This is the load-bearing plate in the foot of a 61 kg walking robot; 400 are needed a year. Positions are from the ankle's centre, seen from above. The ankle block stands on the plate, 51 mm wide, from 28.5 mm ahead to 47.5 mm behind. Six M4 screws come up into it from below, 17 mm to each side, at 22 ahead, 8 behind and 40 behind.

A plastic cover sits on top, held from below by three 2.9 mm tapping screws: two 90 mm ahead, 22 mm to each side, and one in the middle 76 mm behind. It leaves room for a plate 92 mm wide, from 158 mm ahead to 92 behind, with rounded corners. A flat rubber sole is glued underneath, so no head may stand out. The whole weight, 600 N, can rest on the front edge, and a hard step doubles it.

The toe is a cantilever. From the ankle block's front edge to the plate's tip, 155 mm ahead, the lever is 126 mm, so 600 N gives 76 N m. A plate 6 mm thick and 87 mm wide there has a section modulus of 520 mm³ and sees 145 MPa. A hard step makes that 290 MPa, more than 6061-T6 stands at about 275, so I use 7075-T6 at about 500. The toe gives some 4 mm under the single weight, which the robot's balance has to allow for.

The outline is cut by water jet, 242 mm long and 88 wide. A laser's heat would leave fine cracks in the edge of 7075, and the toe bends at every step. An opening of 44 x 36 mm near the toe saves weight where the bending is small.

The mill then adds the holes from below. The M4 screws are countersunk. The tapping screws' heads lie in 3 mm counterbores, so the underside stays flat for the sole.

The part in OpenSCAD (millimetres):

```openscad
// Foot plate. The origin is on the floor under the ankle's centre, 5 below the plate's underside; the toe points toward -y.

$fn = 96;
eps = 0.01;

SOLE_T = 5;
FOOT_PLATE_T = 6;
FOOT_DECK = SOLE_T + FOOT_PLATE_T;

// The sole's outline on the floor
half = 52;
toe = -165;
heel = 98;

// M4 flat-head screws, from below
CLEVIS_CLEARANCE = 4.5;
CLEVIS_FLAT_HEAD = 8.96;
CLEVIS_SCREWS = [for (x = [-17, 17], y = [-22, 8, 40]) [x, y]];

// 2.9 tapping screws, from below
COVER_CLEARANCE = 3.4;
COVER_CAP_HEAD = 5.5;
COVER_GRIP = 3;
FOOT_COVER_SCREWS = [[-22, -90], [22, -90], [0, 76]];


function unit(v) = v / norm(v);

// Points of the arc of radius r that rounds the convex corner p, counterclockwise.
function corner(before, p, after, r, steps = 32) =
    let (
        a = unit(before - p),
        b = unit(after - p),
        half_angle = acos(a * b) / 2,
        centre = p + unit(a + b) * r / sin(half_angle),
        start = atan2(a[0], -a[1]),
        sweep = 180 - 2 * half_angle
    )
    [for (i = [0 : steps])
        let (t = start + sweep * i / steps)
        centre + r * [cos(t), sin(t)]];

// A convex polygon of (x, y, radius), counterclockwise.
module outline(points) {
    n = len(points);
    xy = [for (p = points) [p[0], p[1]]];
    polygon([for (i = [0 : n - 1])
        each corner(xy[(i + n - 1) % n], xy[i], xy[(i + 1) % n], points[i][2])]);
}

// The points of an outline's right half, then their mirror images.
function both_sides(right) = concat(
    right,
    [for (i = [len(right) - 1 : -1 : 0]) [-right[i][0], right[i][1], right[i][2]]]
);

module footprint(inset) {
    outline(both_sides([
        [half - 20 - inset * 0.6, toe + inset + 2, 20],
        [half - inset, toe + 62, 90],
        [half - inset - 1, 10, 200],
        [half - 13 - inset, heel - inset - 3, 28]
    ]));
}

module box(u0, u1, v0, v1, r) {
    offset(r = r) offset(delta = -r)
        translate([u0, v0]) square([u1 - u0, v1 - v0]);
}

// Clearance hole with a 90 degree countersink in the underside.
module clevis_hole() {
    sink = 0.3;     // the cone runs on below the underside
    d = CLEVIS_FLAT_HEAD + 2 * sink;
    translate([0, 0, SOLE_T - sink]) {
        cylinder(h = (d - CLEVIS_CLEARANCE) / 2, d1 = d, d2 = CLEVIS_CLEARANCE);
        cylinder(h = FOOT_PLATE_T + sink + eps, d = CLEVIS_CLEARANCE);
    }
}

// Clearance hole with a counterbore from the underside.
module cover_hole() {
    sunk = 4;
    translate([0, 0, FOOT_DECK - COVER_GRIP - sunk]) {
        cylinder(h = sunk, d = COVER_CAP_HEAD + 1);
        cylinder(h = sunk + COVER_GRIP + eps, d = COVER_CLEARANCE);
    }
}


difference() {
    translate([0, 0, SOLE_T])
        linear_extrude(FOOT_PLATE_T) footprint(8);

    // lightening
    translate([0, 0, SOLE_T - 1])
        linear_extrude(FOOT_PLATE_T + 2) box(-22, 22, -138, -102, 8.5);

    for (p = CLEVIS_SCREWS) translate(p) clevis_hole();
    for (p = FOOT_COVER_SCREWS) translate(p) cover_hole();
}
```
